- Holds the free end of a steel gear pin in a servo's moulded cover and takes the end thrust of the gear that turns on the pin.
- Datum: the cover face next to the gear. The seat is a blind hole 4 mm in diameter and 1.9 deep, in a boss 6 across. Beyond it a 2.2 mm hole clears the pin.
- Pin: hardened, 2 mm m6, reaching 1.8 past the datum. The cover is lowered over it during assembly.
- Gear face: 0.1 from the datum.
- Worst load: about 225 N sideways at stall. The gear turns, the pin does not.
- Needed: 400,000 a year, two per servo.

The pin alone would press on the plastic with 225 / (2 x 1.8) = 63 MPa. A bush in the 4 mm seat bears over 1.5 mm of its length, the rest being lead-in. That brings the pressure down to 225 / (4 x 1.5) = 38 MPa, and gives the gear a metal face to run against.

It is brass C360, turned and reamed in one chucking from the thrust face, so bore and face are square to each other.

The bore is 2.03 mm. The 0.03 of play lets the cover drop over a pin whose position it does not control exactly, and a 0.15 chamfer at the thrust face leads the pin in.

Outside it is 4.04, a 0.04 press. The boss wall is only 1 mm thick, so I keep the press small; the gear, 0.1 away, stops a slack bush from dropping out. A slim lead-in, 0.4 long and 0.1 deep, starts it in the seat without shaving the plastic.

The model, in OpenSCAD:

```openscad
// Pin bush. Spreads a gear pin's load into the top cover, and takes the gears' end thrust

$fn = 96;

MOUTH = 0.2;
PIN_D = 2;
PIN_PLAY = 0.03;
PIN_CHAMFER = 0.15;
GEAR_BORE = PIN_D + PIN_PLAY;
BUSH_D = 4;
BUSH_L = 1.9;
BUSH_PRESS = 0.04;

bush_r = (BUSH_D + BUSH_PRESS) / 2;

module bush() {
    rotate_extrude()
        polygon([
            [GEAR_BORE / 2 + PIN_CHAMFER, 0],
            [bush_r, 0],
            [bush_r, BUSH_L - 2 * MOUTH],
            [bush_r - MOUTH / 2, BUSH_L],
            [GEAR_BORE / 2, BUSH_L],
            [GEAR_BORE / 2, PIN_CHAMFER],
        ]);
}

bush();
```
